Fifteen leads, in a bundle 61 mm across, rise through the middle of a robot's turning joint, and something must keep them apart from the grease around them. Heights count from the floor of a recess in the fixed base, 90 mm across and 6 mm deep, with an 80 mm hole running on 24 mm below it. The reducer's fixed face closes the recess at 6 mm and has a bore of 81 mm. An O-ring of 3 mm cord is to seal there. The turning column above has a lip seal for an 80 mm shaft from 217.5 to 227.5 mm, and its top face lies at 228. The column turns at up to 126°/s. The yearly need is 300.

A plain tube, fixed to the base, gives the column's lip seal a still surface to run on. It is turned from C45 tube, plunge-ground to Ra 0.2 to 0.8 where the seal runs, and blackened. Left as turned, the fine thread of the tool marks would carry grease past the lip.

The bore is 68 mm, which leaves 3.5 mm round the bundle, and the wall is 6 mm. Both ends of the bore are chamfered by 1.5 mm for the sake of the leads.

A collar 89 mm across and 3.6 mm high sits in the base's recess. It leaves 2.4 mm under the reducer's face, so the 3 mm O-ring is squeezed by a fifth. That one ring seals in the grease and holds the tube still, without a screw. Below the collar the tube is 79.96 mm across and slips into the 80 mm hole. Above, it is 80 mm for the seal and ends 6 mm over the column's top face, with a chamfer that leads the seal on.

The part in build123d (millimetres):

```python
"""Cable guide tube. Heights count from the ground under the robot's base; the floor of the base's recess lies at z = 234."""

import math
from typing import NamedTuple
from build123d import *

KEYS = {5: (5, 3, 2.3), 6: (6, 3.5, 2.8), 10: (8, 5, 3.3)}  # DIN 6885, by width: height, depth in the shaft, depth in the hub
X, Y, Z = Vector(1, 0, 0), Vector(0, 1, 0), Vector(0, 0, 1)


def polar(r, angle, about=(0, 0)):
    return about[0] + r * math.cos(math.radians(angle)), about[1] + r * math.sin(math.radians(angle))


def bolt_circle(d, count, start=0):
    return [polar(d / 2, start + 360 * k / count) for k in range(count)]


def facing(way, x=0, y=0, z=0):
    """The plane through a point that looks along an axis."""
    return Plane((x, y, z), x_dir=Y if way.X else X, z_dir=way)


def outline(points):
    """A flat face through points (x, y); a corner (x, y, "R5") is rounded and (x, y, "C1") chamfered."""
    if sum(a[0] * b[1] - a[1] * b[0] for a, b in zip(points, [*points[1:], points[0]])) < 0:
        points = points[::-1]
    spots = [Vector(*p[:2]) for p in points]
    corners = []
    for k, (point, here) in enumerate(zip(points, spots)):
        if len(point) == 2:
            corners.append([here])
            continue
        back, ahead = (spots[k - 1] - here).normalized(), (spots[(k + 1) % len(spots)] - here).normalized()
        size, half = float(point[2][1:]), math.radians(back.get_angle(ahead)) / 2
        if point[2][0] == "C":
            corners.append([here + back * size, here + ahead * size])
        else:
            run, crown = size / math.tan(half), size / math.sin(half) - size
            corners.append([here + back * run, here + (back + ahead).normalized() * crown, here + ahead * run])
    edges = []
    for corner, following in zip(corners, corners[1:] + corners[:1]):
        if len(corner) > 1:
            edges.append(Edge.make_three_point_arc(*corner) if len(corner) == 3 else Edge.make_line(*corner))
        if (corner[-1] - following[0]).length > 1e-6:
            edges.append(Edge.make_line(corner[-1], following[0]))
    return Face(Wire(edges))


def turned(profile, on=Plane.XY, mode=Mode.ADD):
    """Revolves a half section of (radius, height) points about the normal of a plane."""
    revolve(on.location * Plane.XZ.location * outline(profile), Axis(on.origin, on.z_dir), mode=mode)


class Seat(NamedTuple):
    """A stepped bore under a face, with a lead-in: steps are (diameter, depth from the face)."""

    face: Plane
    steps: list


class Keyway(NamedTuple):
    """A key in a shaft of diameter d along z, on its +x side, between two heights."""

    d: float
    width: float
    start: float
    end: float

    @property
    def floor(self):
        return self.d / 2 - KEYS[self.width][1]

    @property
    def place(self):
        return Plane((self.floor, 0, (self.start + self.end) / 2), x_dir=Z, z_dir=X).location


class Spline(NamedTuple):
    """An involute spline, and the bore that is broached for it."""

    module: float
    teeth: int
    bore: float

    @property
    def tip(self):
        return tip_radius(self.module, self.teeth)


ELBOW_SPLINE = Spline(1.5, 20, 28.5)


def tip_radius(module, teeth):
    return module * (teeth + 2) / 2


class Reducer(NamedTuple):
    """A cycloidal reducer with its main bearing and seals: the carrier's face lies on z = 0, the body runs to +z."""

    ratio: float
    length: float
    body: float
    case_from: float
    flange: tuple  # diameter, from, to
    carrier: float
    bore: float  # of the carrier, round the input
    case_spots: list
    case_screw: int
    carrier_spots: list
    carrier_screw: int
    shaft: list  # the input's half section
    key: Keyway = None
    grease_way: float = 0  # the radius and the angle at which it passes through the carrier
    grease_angle: float = 0


DRAW_SCREW_AT = 100  # the input of reducer 2 is keyed and screwed onto the motor's shaft, and floats endwise in the reducer
REDUCER = {
    1: Reducer(51, 103, 390, 16, (450, 75, 95), 330, 135, bolt_circle(428, 18, 10), 12, bolt_circle(280, 18), 16, [(45, 40), (73, 40), (73, 60), (67.3, 60), (67.3, 150), (49.98, 150), (49.98, 156, "C0.5"), (45, 156)], grease_way=120, grease_angle=150),
    2: Reducer(201, 120, 330, 12, (376, 45, 70), 310, 56, bolt_circle(354, 24, 7.5), 12, bolt_circle(270, 18), 16, [(17.5, -40, "C0.5"), (27.8, -40), (27.8, 119, "C1"), (10, 119), (10, DRAW_SCREW_AT), (6.75, DRAW_SCREW_AT), (6.75, 34), (17.5, 34)], Keyway(35, 10, -40, 34), 105),
    3: Reducer(201, 105, 262, 11, (310, 75, 97), 250, 36, bolt_circle(288, 18, 10), 12, bolt_circle(228, 36), 10, [(0, 25), (17.8, 25), (17.8, 45), (24, 45), (24, 65), (17.8, 65), (17.8, 100), (ELBOW_SPLINE.tip, 104), (ELBOW_SPLINE.tip, 148, "C3"), (0, 148)], grease_way=96),
    4: Reducer(45, 123, 194, 4, (232, 37, 49), 172, 52, [s for s in bolt_circle(214, 20) if abs(s[0]) > 1], 8, bolt_circle(150, 12, 15), 10, [(15, 20), (25.8, 20), (25.8, 50), (32, 50), (32, 70), (25.8, 70), (25.8, 127), (22.48, 127), (22.48, 147), (21.25, 147), (21.25, 148.85), (22.48, 148.85), (22.48, 152, "C0.5"), (15, 152)], Keyway(45, 6, 129, 145)),
    5: Reducer(49, 85, 168, 4, (198, 67.5, 79.5), 154, 46, bolt_circle(184, 24, 7.5), 8, [polar(70, side * 22.5 * k) for side in (1, -1) for k in range(1, 6)], 8, [(0, -3), (12.48, -3, "C0.5"), (12.48, 20), (22.8, 20), (22.8, 35), (29, 35), (29, 55), (22.8, 55), (22.8, 80), (0, 80)], Keyway(25, 5, -1, 17), 35),
    6: Reducer(101, 58, 130, 4, (170, 8, 44), 112, 30, [s for s in bolt_circle(150, 12, 15) if s[1] > -70], 8, bolt_circle(100, 12, 15), 8, [(0, 12), (14.8, 12), (14.8, 22), (21, 22), (21, 40), (14.8, 40), (14.8, 60), (7.48, 60), (7.48, 78.5, "C0.5"), (0, 78.5)], Keyway(15, 5, 61.5, 77.5)),
}
BASE_TOP, BASE_DECK = 245, 210
REDUCER_1_Z = 240
BASE_SEAT = Seat(facing(Z, z=BASE_TOP), [(REDUCER[1].carrier, BASE_TOP - REDUCER_1_Z), (90, 11), (80, BASE_TOP - BASE_DECK)])
DECK_Z = 462
GUIDE_FROM, GUIDE_TO = BASE_DECK + 2, DECK_Z + 6
GUIDE_COLLAR, GUIDE_SEAL = BASE_TOP - BASE_SEAT.steps[1][1], REDUCER_1_Z - 2.4  # the carrier squeezes an O-ring onto the collar, which keeps the grease in and the tube still
GUIDE_TUBE = [(34, GUIDE_FROM, "C1.5"), (39.98, GUIDE_FROM, "C1"), (39.98, GUIDE_COLLAR), (44.5, GUIDE_COLLAR), (44.5, GUIDE_SEAL), (40, GUIDE_SEAL), (40, GUIDE_TO, "C1.5"), (34, GUIDE_TO, "C1.5")]

with BuildPart() as tube:
    turned(GUIDE_TUBE)

result = tube.part
```
